Five insulated busbars stand apart at a busway's outlet, and a short circuit drives them sideways. Pairs of this part, one above and one below, brace them at two places. Datum: y from the section's mid-plane, z from the bars' axis; mm.

- Bars with their insulation are 52.7 high. Four are 5.9 thick, at y = -34, -17, 0 and 17; one is 3.9 thick, at y = 33.
- Fault load: 0.75 kN sideways on a bar, shared by the pair.
- The lower part stands in notches 12.6 wide, with their floor at z = -38, in two steel walls 28.5 apart.
- Covers lie at z = ±50.5 and need support near the middle: 300 N at each place.
- An earth strap runs at y = 47.4 and beyond.
- The upper part has no fixing of its own and must not shift along the bars.
- It must insulate, and not melt at 750 °C.
- 8,000 a year, with one design for above and below.

Insulation that doesn't melt points to a glass-filled thermoset. At 8,000 a year a compression mould pays, parted in the middle of the 12 thickness, with 1° of draft each way.

The shape is a comb 92 wide, which leaves 1.4 to the earth strap. Its grooves have 0.3 of play at each side of a bar. The body ends 38 from the axis, on the notches' floor. A stem 22 wide passes between the walls to the cover; 300 N on 22 x 12 is only about 1 MPa.

The thinnest tooth is the outer one beside the bar at y = -34, 8.75 at its root. Half of 0.75 kN, spread over 26 of height, bends it with 375 x 13 = 4.9 N m, or 32 MPa. The material breaks at about 90.

The outer teeth end in half laps: a tongue on one half of the thickness at one end, and on the other half at the other. Turned over, the same part fits into itself, and the lower one keeps the upper one in place.

The part in FreeCAD (millimetres):

```python
"""Bar cleat. Half a clamp for the spread bars: its teeth brace them beside their cranks, and its stem bears on a cover and props it.

The lower half stands in the sills' notches, and holds the upper one by half laps in their outer teeth."""

import math
import FreeCAD as App
import Part
from FreeCAD import Vector

SHEET = 1.52  # 16 gauge
HEIGHT = 104
COVER_INSIDE = HEIGHT / 2 - SHEET
POLES = N, L1, L2, L3, PE = -2, -1, 0, 1, 2  # places in the stack, from near to far
BAR_H = 50.8  # 2 inch flat
LIVE_T = 4
BAR_T = {pole: LIVE_T / 2 if pole == PE else LIVE_T for pole in POLES}
EDGE_LAND = 1  # flat between the two rounds of an edge
TAP_PITCH = 17
MICA = 0.3  # tape of 0.15, half-lapped, as wound
SLEEVE = 0.65  # as shrunk onto the taped bar, from a tube of 45 x 0.5
INSULATION = MICA + SLEEVE
STACK_TOP = BAR_H / 2 + INSULATION
TAP_Y = {pole: pole * TAP_PITCH - (LIVE_T - BAR_T[pole]) / 2 for pole in POLES}
DRAFT = 1
GROOVE_PLAY = 0.3
SUPPORT_W = 92
CLEAT_T = 12
CLEAT_H = 38
CLEAT_STEM = 22
CLEAT_LAP = 10
CLEAT_PLAY = 0.3
BMC_R = 2


def bar_groove(pole, near_foot, far_foot):
    """Corners (y, z, radius) of a bar's drafted groove, from the foot of the tooth before it to that of the tooth after it."""
    y = TAP_Y[pole]
    narrow = BAR_T[pole] / 2 + INSULATION + GROOVE_PLAY
    near_wide, far_wide = [narrow + (STACK_TOP - foot) * math.tan(math.radians(DRAFT)) for foot in (near_foot, far_foot)]
    floor_r = narrow - GROOVE_PLAY - EDGE_LAND / 2
    return [
        (y - near_wide, near_foot, BMC_R),
        (y - narrow, STACK_TOP, floor_r),
        (y + narrow, STACK_TOP, floor_r),
        (y + far_wide, far_foot, BMC_R),
    ]


def rounded_wire(corners):
    """A closed wire in the YZ plane, with each corner (y, z, radius) rounded."""
    points = [Vector(0, y, z) for y, z, r in corners]
    turns = []
    for i, point in enumerate(points):
        r = corners[i][2]
        back = (points[i - 1] - point).normalize()
        ahead = (points[(i + 1) % len(points)] - point).normalize()
        half_angle = back.getAngle(ahead) / 2
        reach = r / math.tan(half_angle)
        middle = point + (back + ahead).normalize() * (r / math.sin(half_angle) - r)
        turns.append((point + back * reach, middle, point + ahead * reach))
    edges = []
    for last, turn in zip(turns[-1:] + turns[:-1], turns):
        edges.append(Part.LineSegment(last[2], turn[0]).toShape())
        edges.append(Part.Arc(*turn).toShape())
    return Part.Wire(edges)


halves = []
for side in (-1, 1):
    # feet of the teeth, from near to far: the outer ones lap
    feet = [CLEAT_PLAY] * (len(POLES) + 1)
    feet[0] += side * CLEAT_LAP / 2
    feet[-1] -= side * CLEAT_LAP / 2

    corners = [(-SUPPORT_W / 2, feet[0], BMC_R)]
    for i, pole in enumerate(POLES):
        corners += bar_groove(pole, feet[i], feet[i + 1])
    corners += [
        (SUPPORT_W / 2, feet[-1], BMC_R),
        (SUPPORT_W / 2, CLEAT_H, BMC_R),
        (CLEAT_STEM / 2, CLEAT_H, BMC_R),
        (CLEAT_STEM / 2, COVER_INSIDE, BMC_R),
        (-CLEAT_STEM / 2, COVER_INSIDE, BMC_R),
        (-CLEAT_STEM / 2, CLEAT_H, BMC_R),
        (-SUPPORT_W / 2, CLEAT_H, BMC_R),
    ]
    outline = rounded_wire(corners)
    inset = CLEAT_T / 2 * math.tan(math.radians(DRAFT))
    end = outline.makeOffset2D(-inset, 2).Wires[0].translated(Vector(side * CLEAT_T / 2, 0, 0))
    halves.append(Part.makeLoft([outline, end], True, True))

result = halves[0].fuse(halves[1])
Part.show(result)
```
